The striking rotor of a mechanical xylophone carries sprung beaters on blades. This is one blade. Datum: rotor axis and the rotor's mid-length; plus is toward the drive end.
- It stands square on the flat face of a pine board, 316 mm long, 25.4 thick and 120 wide. The face lies 12.7 mm from the axis.
- An equal blade stands opposite; fixings from both sides share the board. A steel axle, 9.5 mm across, is let 45 mm into each end of the board on the rotor axis.
- At +26 mm it holds a beater stem, 6 mm across, pointing straight out. The stem's foot must rest 41.3 mm from the axis, since that sets the beater's reach.
- The beater head's rim lies 128.8 mm from the axis. At least 60 mm of stem must stay bare.
- A further beater may be added at -144 mm.
- Load: 15 N at the outer edge when a hand stops the rotor. 130 turns a minute, in rooms with seasonal humidity.
- One needed.

Planed spruce of 25.4 mm is light and matches the board it stands on. Sawn 316 mm long and 47.3 wide, it puts the outer edge 60 mm from the axis and leaves 68.8 mm of stem bare. The grain runs lengthwise.

The stem's hole is 6.1 mm wide and 18.7 deep: 60 less 41.3. Its depth sets the reach, so the stem is simply pushed home and glued. A 3 mm pilot, 8 deep, marks the spare station.

Three 4.5 mm holes run through the full width for 4 x 65 screws, sunk at the outer edge, which hold 18 mm in the pine. They stand at -74, +8 and +105 mm. The opposite blade, turned end for end, has its screws at +74, -8 and -105, so they pass each other, and all stop short of the axles, which begin 113 mm from mid-length. A 15 N push at the edge levers 710 N mm at the joint; over half the blade's thickness that is 56 N, shared by three screws and the glue. Long edges are eased to 1 mm.

The part in CadQuery (millimetres):

```python
"""Front fin. The origin lies at mid-length on the face that meets the board, 12.7 mm from the rotor axis; the blade points toward -Y, and +X is the drive end."""

import math
import cadquery as cq

FOOT_H = 5
PLATE_T = 6.35
BOARD_T, EASE = 25.4, 1  # planed boards, and the radius on their long edges
PLATE_Z = FOOT_H + PLATE_T
DECK_Z = PLATE_Z + BOARD_T
FIN_SCREW_CLEAR, FIN_SCREW_SINK = 4.5, 8.6
RAIL_T = 23
RAIL_Z = DECK_Z + 2 * RAIL_T
KEY_T = 7.94
KEY_LENGTHS = (186, 148, 108, 82)
FELT_T = 3
KEY_Z = RAIL_Z + FELT_T
AXIS_Z = 233
ROTOR_L, ROTOR_R = 316, 60
FIN_W = ROTOR_R - BOARD_T / 2
FIN_SCREW_XS = (-74, 8, 105)
BEATER_PITCH, BEATER_FIRST_X = 85, -144
BEATER_XS = [BEATER_FIRST_X + k * BEATER_PITCH for k in range(len(KEY_LENGTHS))]
OVERLAPS = (2, 2, 3.5, 2)
REACHES = [AXIS_Z - KEY_Z - KEY_T + overlap for overlap in OVERLAPS]
SPRING_L = 100
SPRING_HOLE = 6.1
HEAD_H = 14
HEAD_SEAT = 12.5
SPRING_SEATS = [ROTOR_R + SPRING_L + HEAD_H - HEAD_SEAT - reach for reach in REACHES]
SPARE_D, SPARE_DEPTH = 3, 8  # pilot holes at free stations, where more beaters can go to change the tune
DRILL_POINT = math.tan(math.radians(90 - 118 / 2))


def drill(x, d, depth):
    """A blind hole, with the drill's point, to cut from the fin's outer edge."""
    r = d / 2
    return (
        cq.Workplane("XY", origin=(x, -FIN_W, 0))
        .polyline([(0, 0), (r, 0), (r, depth), (0, depth + r * DRILL_POINT)])
        .close()
        .revolve(360, (0, 0, 0), (0, 1, 0))
    )


wood = (
    cq.Workplane("XY", origin=(0, -FIN_W / 2, 0))
    .box(ROTOR_L, FIN_W, BOARD_T)
    .edges("|X")
    .fillet(EASE)
)

wood = (
    wood.copyWorkplane(cq.Workplane("XZ", origin=(0, -FIN_W, 0)))
    .pushPoints([(x, 0) for x in FIN_SCREW_XS])
    .cskHole(FIN_SCREW_CLEAR, FIN_SCREW_SINK, 90)
)

wood = wood.cut(drill(BEATER_XS[2], SPRING_HOLE, SPRING_SEATS[2]))
wood = wood.cut(drill(BEATER_XS[0], SPARE_D, SPARE_DEPTH))

result = wood
```
